- Job: magnetise one stator tooth of a drone motor with 19 turns, then lead on, unbroken, to the next tooth, 10° away, which is wound the other way.
- Datum: motor axis, and the core's bare underside as Z 0.
- Tooth: 3.6 mm wide over its insulation. The core is 18 mm high, with 0.2 mm of insulation on each end.
- Radial room: 41.1 to 49.05 mm, between yoke and shoe. The slot between two bare teeth is 3.9 mm wide at its root and is shared with the neighbouring coil.
- Fan vanes pass at Z 21.2. Connecting wires cross below Z -2.5.
- The starting end must point down, toward the connections.
- Current: 6.7 A continuously, 25 A for seconds, in moving air; 130 °C at most.
- 21,600 a year.

The radial room sets the wire. Ten turns of 0.7 mm copper, 0.75 over the enamel, take 7.5 mm, and the step up to the next layer fills the rest of the 7.95 available; 0.8 mm wire at 0.85 would need 8.5 for the turns alone. The other nine turns go back over them in a second layer, lying in the grooves of the first. Both layers and the insulation take about 1.6 mm a side, so two coils fit even at the slot's root.

At 6.7 A, a section of 0.385 mm² carries 17 A/mm², which relies on the moving air.

The wire arches over the tooth's ends on a 1.1 mm bend, more than its own diameter, to spare the enamel. The upper arch ends at Z 20.2, 1 mm below the vanes.

A flyer lays the soft wire through the slot's mouth. The start hangs 1.5 mm below the core; the finish crosses under the slot toward the next tooth.

The model, in CadQuery:

```python
"""Coil."""

from math import cos, radians, sin, tan
import cadquery as cq

TEETH = 36
YOKE_D = 81.8
TOOTH_W = 3.2
SHEET_T = 0.2
SHEETS = 90
STACK_H, TOOTH_STEP = SHEETS * SHEET_T, 360 / TEETH
EPOXY = 0.2
WIRE_D, WIRE_PITCH = 0.7, 0.75
INNER_TURNS, OUTER_TURNS, TAIL = 10, 9, 1.5
TURN_BACK = INNER_TURNS - 0.4  # pitches from the first turn to where the wire climbs into the second layer, against the shoe
END_BEND = 1.1  # the first layer arches over the coated tooth, bent round more than the wire's own diameter
FIRST_TURN_R, INNER_FLANK = YOKE_D / 2 + EPOXY + WIRE_PITCH / 2, TOOTH_W / 2 + EPOXY + WIRE_PITCH / 2
NESTED = WIRE_PITCH * sin(radians(60))  # in the slots, the second layer lies in the grooves of the first


def coil_corners(hand, last):
    """Corners of the wire round the tooth on +X, each with its bend radius: out to the shoe in one layer, and back over it to the place last."""
    outward = [*(k / 2 for k in range(2 * INNER_TURNS - 1)), TURN_BACK]
    inward = [TURN_BACK, *(INNER_TURNS - k / 2 for k in range(2, 2 * OUTER_TURNS)), last]
    corners = []
    for k, turn in enumerate(outward + inward):
        layer, down = k >= len(outward), k % 2
        rise, bend = END_BEND + layer * WIRE_PITCH, END_BEND + layer * NESTED
        x, y = FIRST_TURN_R + turn * WIRE_PITCH, hand * (INNER_FLANK + layer * NESTED) * (1 if down else -1)
        ends = [(cq.Vector(x, y, -rise), bend), (cq.Vector(x, y, STACK_H + rise), bend)]
        corners += ends[::-1] if down else ends
    return corners


def coil_paths():
    """One wire goes round a tooth, across under the slot, and the other way round the next tooth; both its ends point to the base.
    It is drawn as two coils, each about its own tooth, that meet end to end under the second"""
    first, second = coil_corners(1, 0), coil_corners(-1, INNER_TURNS - OUTER_TURNS)
    lowered = lambda corner, z: cq.Vector(corner[0].x, corner[0].y, z)
    leaves = first[-1][0]
    arrives = lowered(second[0], leaves.z)
    middle = cq.Vector(arrives.x, 0, leaves.z)
    step = radians(TOOTH_STEP)
    next_middle = cq.Vector(middle.x * cos(step), middle.x * sin(step), middle.z)
    return ([(lowered(first[0], -TAIL), 0), *first[1:], (next_middle, 0)],
            [(middle, 0), (arrives, END_BEND), *second[1:-1], (lowered(second[-1], -TAIL), 0)])


def bent_wire(corners, radii):
    """Straight lines from corner to corner, with an arc of its own radius at each inner corner."""
    edges, start = [], corners[0]
    for before, corner, after, radius in zip(corners, corners[1:], corners[2:], radii[1:]):
        back, ahead = (before - corner).normalized(), (after - corner).normalized()
        half = back.getAngle(ahead) / 2
        setback = radius / tan(half)
        arc_start, arc_end = corner + back * setback, corner + ahead * setback
        arc_middle = corner + (back + ahead).normalized() * (radius / sin(half) - radius)
        edges += [cq.Edge.makeLine(start, arc_start), cq.Edge.makeThreePointArc(arc_start, arc_middle, arc_end)]
        start = arc_end
    edges.append(cq.Edge.makeLine(start, corners[-1]))
    return cq.Wire.assembleEdges(edges)


path = coil_paths()[0]

corners, radii = zip(*path)
wire = bent_wire(corners, radii)
coil = (
    cq.Workplane(cq.Plane(corners[0], normal=corners[1] - corners[0]))
    .circle(WIRE_D / 2)
    .sweep(cq.Workplane(obj=wire), transition="transformed")
)

result = coil
```
